An ultrasonic distance sensor on a robot car has a sender and a receiver, each a 16 mm cylinder 10 mm long. Both are soldered to one board, and have no other mount. Design the piece that holds one of them in the car's bracket. Datum: the bracket's front face, on the hole's axis.

- Bracket: metal plate 2 mm thick, hole 19 mm. Hole centres 36 mm apart, 13.5 mm from the plate's side edge. Behind the plate, a foot runs back 13 mm below the axis.
- Cylinder: front 4 mm ahead of the face, back on the board 6 mm behind it.
- The sender's vibration shouldn't reach the receiver through the bracket.
- Holds half of a 10 g assembly through head turns and wall hits. Pupils fit it without tools or glue.
- Two a car, 6,000 a year.

One soft ring can do all three jobs: fill the hole, grip the cylinder and keep its vibration out of the metal. I press it in EPDM rubber, with two slides for the groove.

The groove is as wide as the plate, 2 mm, and its floor is 19.08 mm across, a light fit in the hole. Behind the plate a 22 mm lip overlaps the hole's edge by 1.5 mm. That is small enough to button through by hand, and it stays 2 mm off the bracket's foot. The lip is 1.5 mm thick, which leaves 2.5 mm to the board.

The bore is 15.7 mm, 0.3 mm under the cylinder, and grips it over nearly 7 mm of length. Once fitted, 1.5 mm of rubber separates cylinder and metal.

In front, a 27 mm flange ends flush with the plate's side edge and slopes up to a nose 4 mm high. The nose is level with the cylinder's front, so it protects the edge without shading the sound.

The model, in build123d:

```python
"""Sensor ring. Buttons into the bracket and grips a transducer; z = 0 is the bracket's face."""

from build123d import *

BRACKET_T = 2
EYE_HOLE = 19
RING_D, RING_NOSE, RING_BACK_D, RING_BACK = 27, 4, 22, 1.5
TRANSDUCER_D = 16


def turned_section(points, radii=None):
    """A half section in the XZ plane through (r, z) points; radii rounds the corners of those numbers."""
    with BuildSketch() as section:
        Polygon(*points, align=None)
        for k, radius in (radii or {}).items():
            fillet(section.vertices().sort_by_distance((*points[k], 0))[0], radius)
    return Plane.XZ * section.sketch


bore, neck, back = TRANSDUCER_D / 2 - 0.15, EYE_HOLE / 2 + 0.04, -BRACKET_T - RING_BACK
section = [(bore, back + 0.5), (bore + 0.5, back), (RING_BACK_D / 2 - 0.7, back), (RING_BACK_D / 2, -BRACKET_T - 0.5), (RING_BACK_D / 2, -BRACKET_T),
           (neck, -BRACKET_T), (neck, 0), (RING_D / 2, 0), (RING_D / 2, 1.2), (bore + 1.6, RING_NOSE), (bore, RING_NOSE)]
with BuildPart() as ring:
    revolve(turned_section(section, {8: 1.5, 9: 3}), Axis.Z)

result = ring.part
```
